A finger grip is wanted for a small tubular key that lives on a boat, often on a hook or lanyard. Distances run along the key from the grip's centre.

- The steel tube is 7 mm in diameter and leaves the grip toward its tip at 37 mm.
- Its tail is a flat tang, 2.6 mm thick, from 3.5 to 11.5 mm, with a notch at 5 to 7 mm that narrows it to 5 mm.
- The grip must hold the tang against 1 N m of twist and against pulling out.
- Wet fingers must be able to turn it.
- It needs a hole for a cord.
- Sun and salt water.
- Pocket size: no more than 30 mm wide and 8 mm thick, apart from a neck round the tube.
- 20,000 a year.

Moulding the grip straight over the steel tail saves an assembly step, and the plastic fills the notch, so the tube cannot pull out. PA6-GF30 is stiff enough to hold the tang's flats against the twist.

The disc is 22 mm across, so 1 N m takes 1,000 / 22 = 45 N at each edge. It is 4.5 mm thick, which leaves 0.95 mm of plastic over each side of the tang, or 0.75 mm under the grip grooves. A 9 mm ferrule from 9.5 to 13.5 mm supports the tube where it leaves the disc, with a 1 mm wall.

The cord hole is a rounded segment on the side away from the tube, clear of the tang, with 2.5 mm of rim round it. Shallow grooves on both faces, 0.2 mm deep, give wet fingers some hold round a plain thumb spot. The tool parts round the middle of the rim, which has 2° of draft to each side.

The part in CadQuery (millimetres):

```python
"""Key bow."""

import cadquery as cq

DRAFT = 1
EDGE = 0.5
BOW_D, BOW_T, BOW_EDGE, BOW_INNER_R, EYE_X, EYE_ROUND = 22, 4.5, 1.2, 8.5, -4.2, 1.3
GRIPS, GRIP_W, GRIP_PITCH, GRIP_H, THUMB_X, THUMB_D = 5, 1, 1.7, 0.2, 4, 6  # grip grooves round a plain spot
FERRULE_D, FERRULE_X, FERRULE_L, FERRULE_ROUND = 9, 9.5, 4, 0.9
TUBE_D, TUBE_X, KEY_X = 7, 11.5, 37
TANG_X, TANG_T, NOTCH_X, NOTCH_W, NOTCH_D = 3.5, 2.6, 5, 2, 5  # flat, notched tang in the bow


def make_key_tube():
    """Along X, at its distance from the middle of the bow."""
    tube = cq.Workplane("YZ", origin=(TANG_X, 0, 0)).circle(TUBE_D / 2).extrude(KEY_X - TANG_X)
    notch = (
        cq.Workplane("YZ", origin=(NOTCH_X, 0, 0))
        .circle(TUBE_D)
        .circle(NOTCH_D / 2)
        .extrude(NOTCH_W)
    )
    flats = (
        cq.Workplane("XZ")
        .pushPoints([(TUBE_X / 2, s * (TANG_T + TUBE_D) / 2) for s in (1, -1)])
        .rect(TUBE_X, TUBE_D)
        .extrude(TUBE_D, both=True)
        .edges("|Y")
        .fillet(EDGE)
    )
    return tube.cut(notch).cut(flats)


eye = (
    cq.Sketch()
    .circle(BOW_INNER_R)
    .push([(EYE_X + BOW_D / 2, 0)])
    .rect(BOW_D, BOW_D, mode="s")
    .reset()
    .vertices()
    .fillet(EYE_ROUND)
)

grips = (
    cq.Workplane("XY", origin=(0, 0, BOW_T / 2 - GRIP_H))
    .pushPoints([(k * GRIP_PITCH, 0) for k in range(GRIPS)])
    .rect(GRIP_W, BOW_D)
    .extrude(GRIP_H)
    .intersect(cq.Workplane("XY").circle(BOW_INNER_R).extrude(BOW_T))
    .cut(cq.Workplane("XY").center(THUMB_X, 0).circle(THUMB_D / 2).extrude(BOW_T))
)

ferrule = (
    cq.Workplane("YZ", origin=(FERRULE_X, 0, 0))
    .circle(FERRULE_D / 2)
    .extrude(FERRULE_L)
    .edges("%CIRCLE")
    .fillet(FERRULE_ROUND)
)

bow = (
    cq.Workplane("XY")
    .circle(BOW_D / 2)
    .extrude(BOW_T / 2, taper=2 * DRAFT)
    .faces(">Z")
    .edges()
    .fillet(BOW_EDGE)
    .cut(cq.Workplane("XY").placeSketch(eye).extrude(BOW_T / 2, taper=-2 * DRAFT))
    .faces(">Z")
    .edges()
    .filter(lambda e: e.Center().x < EYE_X / 2)
    .fillet(EDGE)
    .cut(grips)
    .mirror("XY", (0, 0, 0), union=True)
    .union(ferrule)
    .cut(make_key_tube())
)

result = bow
```
